Behind the hull of a small underwater vehicle hangs an upright thruster, and this part carries it. Positions are from the hull's axis (x to port, z up) and aft from the front ring (y). The part bolts to a PVC pad whose side face lies at x −66, with M5 threads at y 398, 418 and 438, z 86. It holds a 50 x 40 mm arm whose face also lies at x −66, centred at y 590, z 34, with four M5 threads at 33 x 22 mm and an M10 threaded tube in the middle. A foam float rests on it at z 66 and has M5 inserts at x −92, y 500 and 545. A slot in the float's underside, from x −80 to −65 and y 383 to 622, leaves room up to z 95. The hull's 180 mm end ring, at y 453 to 486, must stay clear. The thruster pushes 33 N up or down at x 0, y 590, in sea water. We need 40 a year.

Both bolted faces lie in one plane and the float needs a level one, so a single bend does the whole job. The part is laser-cut from 5 mm 5052-H32, which bends without cracking and stands sea water once anodised.

The upright web runs from the pad to the arm. A flange at its foot carries the float and stiffens the long span. The bend's inside radius is 6.5 mm; its rounded outside clears the hull's ring by 4.6 mm.

The flange stops 5 mm short of where the web drops to the arm, and a round relief there keeps the bend from tearing. This neck, 18.5 x 5 mm, is the weakest section. The thruster's offset twists it with 33 × 68.5 = 2.3 N m, so the shear is 2,260/(0.28 × 18.5 × 5²) = 17 MPa. That is far below yield and leaves room for knocks on deck.

The part in CadQuery (millimetres):

```python
"""Tail bracket. Carries the tail thruster from the float seat; the float lies on its flange."""

import cadquery as cq

CLEAR = {2: 2.4, 2.5: 2.9, 3: 3.4, 4: 4.5, 5: 5.5, 6: 6.6, 10: 10.2}
NIPPLE_Z = 36
DRAW_HOLE = 10.5
ARM_H = 40
ARM_EDGE = 5
TAIL_Y = 590
TAIL_Z = 70
TAIL_W = 50
TAIL_REACH = 66
TAIL_SCREWS = (33, 22)
BRACKET_T, BRACKET_BEND, BRACKET_FROM, BRACKET_REACH, BRACKET_RELIEF = 5, 6.5, 390, 100, 5  # an angle from the float seat to the tail arm
BRACKET_BOLT_Y = (398, 418, 438)
BRACKET_BOLT_Z = 86
BRACKET_SCREW_X = 92
BRACKET_SCREW_Y = (500, 545)
FLOAT_Z = 66
SEAT_TOP = 95

TAIL_ARM_Z = TAIL_Z - NIPPLE_Z
BRACKET_BOLTS = [(y, BRACKET_BOLT_Z) for y in BRACKET_BOLT_Y]
FLOAT_INSERTS = [(-BRACKET_SCREW_X, y) for y in BRACKET_SCREW_Y]

BRACKET_OUTER, FLANGE_TO, BRACKET_TO = BRACKET_BEND + BRACKET_T, TAIL_Y - TAIL_W / 2 - BRACKET_RELIEF, TAIL_Y + TAIL_W / 2
WEB_FOOT = FLOAT_Z + BRACKET_BEND  # where the bend begins


def bracket_web(foot):
    """In the hull's y and z, with its forward part reaching down to a given foot."""
    drop, low = FLANGE_TO + BRACKET_RELIEF, TAIL_ARM_Z - ARM_H / 2
    return (
        cq.Workplane("YZ", origin=(-TAIL_REACH, 0, 0))
        .moveTo(BRACKET_FROM, foot)
        .lineTo(BRACKET_FROM, SEAT_TOP - 0.5)
        .lineTo(BRACKET_TO, SEAT_TOP - 0.5)
        .lineTo(BRACKET_TO, low)
        .lineTo(drop, low)
        .lineTo(drop, WEB_FOOT + 1)
        .radiusArc((FLANGE_TO, WEB_FOOT + 1), -BRACKET_RELIEF / 2)
        .lineTo(FLANGE_TO, foot)
        .close()
        .extrude(-BRACKET_T)
        .edges("|X and (>Z or <Z)")
        .fillet(ARM_EDGE)
    )


face, under = -TAIL_REACH, FLOAT_Z - BRACKET_T
web = bracket_web(WEB_FOOT)
flange = (
    cq.Workplane("XZ", origin=(0, BRACKET_FROM, 0))
    .moveTo(face, WEB_FOOT)
    .radiusArc((face - BRACKET_OUTER, under), BRACKET_OUTER)
    .lineTo(-BRACKET_REACH, under)
    .lineTo(-BRACKET_REACH, FLOAT_Z)
    .lineTo(face - BRACKET_OUTER, FLOAT_Z)
    .radiusArc((face - BRACKET_T, WEB_FOOT), -BRACKET_BEND)
    .close()
    .extrude(-(FLANGE_TO - BRACKET_FROM))
    .edges("|Z and <X")
    .fillet(ARM_EDGE)
)

web_holes = (
    cq.Workplane("YZ", origin=(face, 0, 0))
    .pushPoints(BRACKET_BOLTS)
    .circle(CLEAR[5] / 2)
    .extrude(-BRACKET_T)
)
tail_holes = (
    cq.Workplane("YZ", origin=(face, TAIL_Y, TAIL_ARM_Z))
    .circle(DRAW_HOLE / 2)
    .rarray(*TAIL_SCREWS, 2, 2)
    .circle(CLEAR[5] / 2)
    .extrude(-BRACKET_T)
)
float_holes = (
    cq.Workplane("XY", origin=(0, 0, FLOAT_Z))
    .pushPoints(FLOAT_INSERTS)
    .circle(CLEAR[5] / 2)
    .extrude(-BRACKET_T)
)

result = web.union(flange).cut(web_holes).cut(tail_holes).cut(float_holes)
```
